- Closes the space between the two wheels on one side of a tracked pool robot, inside the track's loop, so that stones and fingers stay out.
- Datum: the point midway between the axles, on the chassis wall's outer face. Sizes in mm.
- Chassis wall: 3.8 thick, with four 14.2 holes at 48 fore and aft, 42 up and down.
- Wheels: axles 144 fore and aft, rims of 59.5 radius, reaching 54 out from the wall; their hub caps reach 61.
- Track: inner faces 59.5 above and below. Its teeth stand 4 further in, from 15 to 37 out.
- Nothing may stand more than 65 out.
- Load: the full robot set down on its side, up to 200 N.
- Must come on last, from outside, without tools.
- Pool water, sun; 80,000 a year.

Four pegs moulded on the plate snap into the chassis holes, so it needs no screws. PP suits this: it bends without cracking and stands chlorine. Plain PP turns brittle in the sun, so the grade must be UV-stabilised.

The pegs are hollow, 14 mm outside, with barbs only on the sides facing away from the middle. Upper and lower pegs spring toward each other as they enter, and the barbs then catch by 0.5 mm behind the wall. Fully round pegs couldn't spring so far: each would measure 14.6 across its barb, 0.4 more than the hole, and have only 0.1 mm of play toward the middle. So the half of each peg that faces the middle is cut away from the shoulder to the tip, 7 mm long. Shoulders on the pegs rest on the wall's outer face and carry a push of 200 N, about 50 N each.

The plate is 2.5 thick and 117 high, which leaves 1 mm to the track above and below. Its skirt begins 41 out, clear of the track's teeth. Both ends are cut to an arc of about 61 round the axles, about 1.5 mm off the rims.

Its face is arched by 7 mm, from 54 to 61 out. That stiffens it and brings it level with the hub caps, which share the load.

CAD program (FreeCAD, mm):

```python
"""Side plate.

x runs fore and aft, y up and down, z outward. z = 0 lies 15 outside the brief's datum: the chassis wall's outer face is at z = -15.
"""

import math
import FreeCAD as App
import Part
from FreeCAD import Vector

WALL = 2.5
SIDES = (-1, 1)
FAR = 400  # beyond every piece
AXLE_Y = 144
TRACK_X = 150
SHELF_Z = 24
PLATE_HALF, PLATE_CROWN_X, PLATE_EDGE_X, PLATE_ARC = 58.5, 196, 189, (61, 72)  # side plates
PEGS, PEG_D, BARB = [(s * 48, t * 42) for s in SIDES for t in SIDES], 14, 0.4  # from the middle of the side plate
CHEEK_X = 135
CHEEK_IN = 131.2


def slope(angle):
    return math.tan(math.radians(angle))


def rect(x0, x1, y0, y1, z):
    """A closed rectangular wire at height z."""
    points = [Vector(x0, y0, z), Vector(x1, y0, z), Vector(x1, y1, z), Vector(x0, y1, z)]
    return Part.makePolygon(points + points[:1])


def block(x0, x1, y0, y1, z0, z1, draft=0.0):
    """A block from z0 to z1; draft narrows it toward z1."""
    x0, x1 = sorted((x0, x1))
    y0, y1 = sorted((y0, y1))
    if not draft:
        return Part.makeBox(x1 - x0, y1 - y0, z1 - z0, Vector(x0, y0, z0))
    by = (z1 - z0) * slope(draft)
    return Part.makeLoft([rect(x0, x1, y0, y1, z0), rect(x0 + by, x1 - by, y0 + by, y1 - by, z1)], True, True)


def turned(points, at=(0, 0)):
    """The profile (r, z) revolved about z."""
    corners = [Vector(r, 0, z) for r, z in points]
    face = Part.Face(Part.makePolygon(corners + corners[:1]))
    return face.revolve(Vector(0, 0, 0), Vector(0, 0, 1), 360).translated(Vector(at[0], at[1], 0))


def plate_body(depth=0.0):
    """The crowned side plate, bevelled round both wheels, or what lies that deep inside it."""
    half, edge, crown = PLATE_HALF - depth, PLATE_EDGE_X - TRACK_X - depth * 0.9, PLATE_CROWN_X - TRACK_X - depth
    foot = SHELF_Z + 2 - depth
    length = AXLE_Y - 24 + depth
    corners = [Vector(-length, y, z) for y, z in [(half - 0.3, edge), (half, foot), (-half, foot), (0.3 - half, edge)]]
    arc = Part.Arc(corners[3], Vector(-length, 0, crown), corners[0]).toShape()
    profile = Part.Wire(Part.makePolygon(corners).Edges + [arc])
    body = Part.Face(profile).extrude(Vector(2 * length, 0, 0))
    near, far = PLATE_ARC
    top = PLATE_CROWN_X - TRACK_X + 2.2 - depth * 0.7
    bevel = [
        (0, 0),
        (near - 0.3 + depth, 0),
        (near + depth, PLATE_EDGE_X - TRACK_X - 2 - depth * 0.7),
        (far + 4 + depth * 0.45, top),
        (0, top),
    ]
    for s in SIDES:
        body = body.cut(turned(bevel, (s * AXLE_Y, 0)))
    return body.removeSplitter()


def make_side_plate():
    seat, catch, r = CHEEK_X - TRACK_X, CHEEK_IN - TRACK_X - 0.1, PEG_D / 2 - 0.05
    plate = plate_body().cut(plate_body(WALL))
    top = PLATE_CROWN_X - TRACK_X - 3.4
    barb = [(r - 1, catch - 2.9), (r - 0.6, catch - 2.9), (r + 0.25 + BARB, catch), (r - 1, catch)]
    barbs = [turned(barb, (x, y)).common(block(-FAR, FAR, y + math.copysign(r - 1.2, y), 2 * y, -FAR, 0)) for x, y in PEGS]
    plate = plate.multiFuse(barbs)
    peg = [(r - 1.6, catch - 3), (r - 0.5, catch - 3), (r + 0.05, catch), (r + 0.1, seat), (r + 0.8, seat), (r + 1.4, top + 4), (r - 2.3, top + 4)]
    room = plate_body(1).fuse(block(-80, 80, -50, 50, -40, 30)).removeSplitter()
    plate = plate.multiFuse([turned(peg, at).common(room) for at in PEGS]).removeSplitter()
    for x, y in PEGS:  # room for upper and lower pegs to spring together
        plate = plate.cut(block(x - PEG_D, x + PEG_D, y, y - math.copysign(PEG_D, y), catch - 4, seat, 0.5))
    return plate.removeSplitter()


result = make_side_plate()
Part.show(result)
```
